A 1.75 kW hob burner needs a loose lid that closes its flame ports from above and turns the rising gas outward. It lies on a flat toothed ring, 58.4 to 64.8 mm in diameter, on a crown 70 mm across; 5.3 mm below that ring is the crown's deck, where a 13 mm throat flares to 19 mm, and three pegs on a 46.1 mm circle, 2.4 mm thick at the top, end 0.3 mm under the ring's plane. Pan supports pass 15 mm above the ring. The lid reaches about 450 °C, meets cold spills, and is lifted off and washed by hand in any orientation; 100,000 a year.

At 450 °C with cold splashes, I choose enamelled steel: DC01, 3 mm thick, which stays flat on the ring and is heavy enough to lie still.

The disc is 74 mm across and overhangs the crown by 2 mm all round. A round dish 2.5 mm deep sinks between the three pegs, so the cap centres itself at any angle. The dish's wall is steep, about 70 degrees, because a shallow one would ride up on the pegs. It leaves 0.5 mm to each peg, enough for 0.15 mm of enamel.

Under the dish 2.8 mm remain above the deck. Round the 19 mm flare that is 167 mm² of passage, more than the throat's 133 mm².

The disc is blanked, dished, restruck to sharpen the wall, and trimmed. Its rim is rounded to 0.7 mm above and below: enamel thins and chips on a sharp corner, the steel then rusts, and fingers lift the cap just at the lower edge. The flat underside still reaches 72.6 mm, well past the ring.

The model, in FreeCAD:

```python
"""Semi rapid cap."""

from math import atan2, tan, sin, cos

import FreeCAD as App
import Part
from FreeCAD import Vector

SEMI = dict(cap=74, dish=39)
CAP_T, CAP_EDGE, DISH_DEPTH, DISH_RUN, DISH_R = 3, 0.7, 2.5, 0.9, 0.3


def bend(x, z, radius, wall):
    """Arc about (x, z) from the level sheet to the dish's wall; it lies below the centre, or above it if the radius is negative."""
    return Part.Arc(*[
        Vector(x + radius * sin(a), 0, z - radius * cos(a))
        for a in (0, wall / 2, wall)
    ]).toShape()


def cap_sheet(size, diameter):
    """z = 0 is the face that roofs the flame ports; the dish stands out below, and its 70 degree wall keeps the cap between the crown's pegs."""
    dish, middle = size["dish"] / 2, CAP_T / 2
    wall = atan2(DISH_DEPTH, DISH_RUN)
    inner, outer = DISH_R, DISH_R + CAP_T
    setback = (middle + DISH_R) * tan(wall / 2)
    # centres of the bends at the foot and at the top of the dish's wall
    foot_x, foot_z = dish - setback, CAP_T - DISH_DEPTH + DISH_R
    top_x, top_z = dish + DISH_RUN + setback, -DISH_R
    across, up = sin(wall), cos(wall)
    underside = [
        Part.makePolygon([Vector(0, 0, -DISH_DEPTH), Vector(foot_x, 0, -DISH_DEPTH)]),
        bend(foot_x, foot_z, outer, wall),
        Part.makePolygon([
            Vector(foot_x + outer * across, 0, foot_z - outer * up),
            Vector(top_x - inner * across, 0, top_z + inner * up),
        ]),
        bend(top_x, top_z, -inner, wall),
    ]
    rim = Part.makePolygon([
        Vector(top_x, 0, 0),
        Vector(diameter / 2, 0, 0),
        Vector(diameter / 2, 0, CAP_T),
        Vector(top_x, 0, CAP_T),
    ])
    upperside = [
        bend(top_x, top_z, -outer, wall),
        Part.makePolygon([
            Vector(top_x - outer * across, 0, top_z + outer * up),
            Vector(foot_x + inner * across, 0, foot_z - inner * up),
        ]),
        bend(foot_x, foot_z, inner, wall),
        Part.makePolygon([
            Vector(foot_x, 0, CAP_T - DISH_DEPTH),
            Vector(0, 0, CAP_T - DISH_DEPTH),
            Vector(0, 0, -DISH_DEPTH),
        ]),
    ]
    edges = [e for part in underside + [rim] + upperside for e in part.Edges]
    profile = Part.Face(Part.Wire(edges))
    return profile.revolve(Vector(0, 0, 0), Vector(0, 0, 1), 360)


def make_cap(size):
    cap = cap_sheet(size, size["cap"])
    # the rim, rounded above and below so that its enamel holds
    rim = [f for f in cap.Faces if isinstance(f.Surface, Part.Cylinder)][0]
    return cap.makeFillet(CAP_EDGE, [e for e in rim.Edges if isinstance(e.Curve, Part.Circle)])


result = make_cap(SEMI)
Part.show(result)
```
